A spin coater's top plate carries its lid and, hung below, about 7 kg of motor and electrics. Datum: plate centre, x right, y rearward.

- Cabinet: 320 × 316 mm outside; M5 inserts at (±147, ±145).
- Bowl: 236 mm across, lifts out, centred at (-12, 0). Round it are welded a 304 kerb above (245 mm outside, 237 bore) and a 304 well below (242 outside).
- Posts: four M4 studs from below, x -91 and 49, y ±118.
- Hinge: M5 screws at (-146, 106) and (-118, 134).
- Lid sensor, below at (128, 0): nose 13 mm across, 4.5 high; two M3, 22 apart. The lid's magnet stops 1 mm above the plate; they work within 8 mm.
- Earth: an M4 screw from below at (-125, 90) holds the earth wire's ring terminal.
- Hose opening: 33 × 23 mm at (113, 116), under a gasketed cover with two M4, 50 apart.
- Spilt resist and solvent must stay above.
- 150 yearly.

304 stands the solvents, welds to the kerb and the well, and lets the magnet's field through. The plate is laser-cut, then milled for its seats and threads.

It is 8 mm thick. The M3 and M4 holes stop at 6.8 mm, which leaves 1.2 mm of metal, so no spill can follow those screws down. The hinge's two M5 threads do go through and need thread locker as a seal. So do the 5.5 mm holes of the four corner screws, whose countersunk heads don't seal by themselves: they need thread locker under the heads.

The bore is 237 mm, 0.5 mm clear of the bowl all round. Seats 1 mm deep, 245.4 mm across on top and 242.4 mm below, centre kerb and well for welding.

Against a plain underside, the sensor would be 8 + 1 = 9 mm from the magnet, beyond its 8 mm. A blind pocket, 14 mm across and 5 mm deep, lets the nose in and brings the gap to 4.5 mm.

A recess 1.4 mm deep round the hose opening holds the cover's foam gasket.

The model, in CadQuery:

```python
"""Deck."""

import cadquery as cq

CLEAR = {3: 3.4, 4: 4.5, 5: 5.5}
SINK = 2.24  # head of an ISO 10642 screw, in diameters


def corners(x, y):
    return [(i * x, j * y) for j in (-1, 1) for i in (-1, 1)]


WIDTH = 320
DEPTH = 316
CORNER_R = 5
DECK_T = 8
EDGE_CHAMFER = 1
AXIS_X, AXIS_Y = -12, 0  # spindle and bowl
AXIS = (AXIS_X, AXIS_Y, 0)
DECK_SCREW_IN = 13
DECK_SCREWS = corners(WIDTH / 2 - DECK_SCREW_IN, DEPTH / 2 - DECK_SCREW_IN)
PLAY = 0.2  # on each side of a piece in its milled seat
GASKET_GROOVE = 1.4
COVER_X, COVER_Y = 113, 116
COVER_SCREWS = [(-25, 0), (25, 0)]
SLOT_W, SLOT_D, SLOT_R, SLOT_GASKET_W = 33, 23, 3, 4  # for dispensing hoses
BLIND = 6.8
SENSOR_AT, SENSOR_SCREWS = (AXIS_X + 140, AXIS_Y, 0), [(0, -11), (0, 11)]
SENSOR_POCKET_D, SENSOR_POCKET = 14, 5  # brings the sensor's face within 4.5 of the magnet's
DECK_EARTH = (-125, 90)
PLATE_X = -9
POSTS = [(PLATE_X + x, y) for x, y in corners(70, 118)]
POST_STUD = 4
BOWL_D = 236
DECK_BORE = BOWL_D + 1
KERB_D = 245
KERB_SEAT = 1
WELL_D = 242
WELL_SEAT = 1
HINGE_ANGLE = 135
HINGE_IN = 162
HINGE_OUT = 178
HINGE_SCREWS = [((HINGE_IN + HINGE_OUT) / 2, side * 20) for side in (-1, 1)]


def drill(places, d, depth, origin=(0, 0, 0)):
    return cq.Workplane("XY", origin=origin).pushPoints(places).circle(d / 2).extrude(depth)


def hose_slot(depth, margin=0, z=0):
    return (
        cq.Workplane("XY", origin=(COVER_X, COVER_Y, z))
        .rect(SLOT_W + 2 * margin, SLOT_D + 2 * margin)
        .extrude(depth)
        .edges("|Z")
        .fillet(SLOT_R + margin)
    )


deck = (
    cq.Workplane("XY")
    .rect(WIDTH, DEPTH)
    .extrude(DECK_T)
    .edges("|Z")
    .fillet(CORNER_R)
    .faces(">Z")
    .chamfer(EDGE_CHAMFER)
)

# bowl bore, with the kerb's seat above and the well's below
deck = (
    deck.cut(drill([(0, 0)], DECK_BORE, DECK_T, AXIS))
    .cut(drill([(0, 0)], KERB_D + 2 * PLAY, -KERB_SEAT, (AXIS_X, AXIS_Y, DECK_T)))
    .cut(drill([(0, 0)], WELL_D + 2 * PLAY, WELL_SEAT, AXIS))
)

# hose slot and its gasket groove
deck = deck.cut(hose_slot(DECK_T)).cut(
    hose_slot(-GASKET_GROOVE, SLOT_GASKET_W + PLAY, DECK_T)
)

# seats for ISO 10642 screws
deck = (
    deck.copyWorkplane(cq.Workplane("XY", origin=(0, 0, DECK_T)))
    .pushPoints(DECK_SCREWS)
    .cskHole(CLEAR[5], SINK * 5, 90)
)

hinge_holes = (
    cq.Workplane("XY", origin=AXIS)
    .transformed(rotate=(0, 0, HINGE_ANGLE))
    .pushPoints(HINGE_SCREWS)
    .circle(5 / 2)
    .extrude(DECK_T)
)

result = (
    deck.cut(drill(COVER_SCREWS, 4, -BLIND, (COVER_X, COVER_Y, DECK_T)))
    .cut(hinge_holes)
    .cut(drill(POSTS, POST_STUD, BLIND, AXIS))
    .cut(drill(SENSOR_SCREWS, 3, BLIND, SENSOR_AT))
    .cut(drill([(0, 0)], SENSOR_POCKET_D, SENSOR_POCKET, SENSOR_AT))
    .cut(drill([DECK_EARTH], 4, BLIND))
)
```
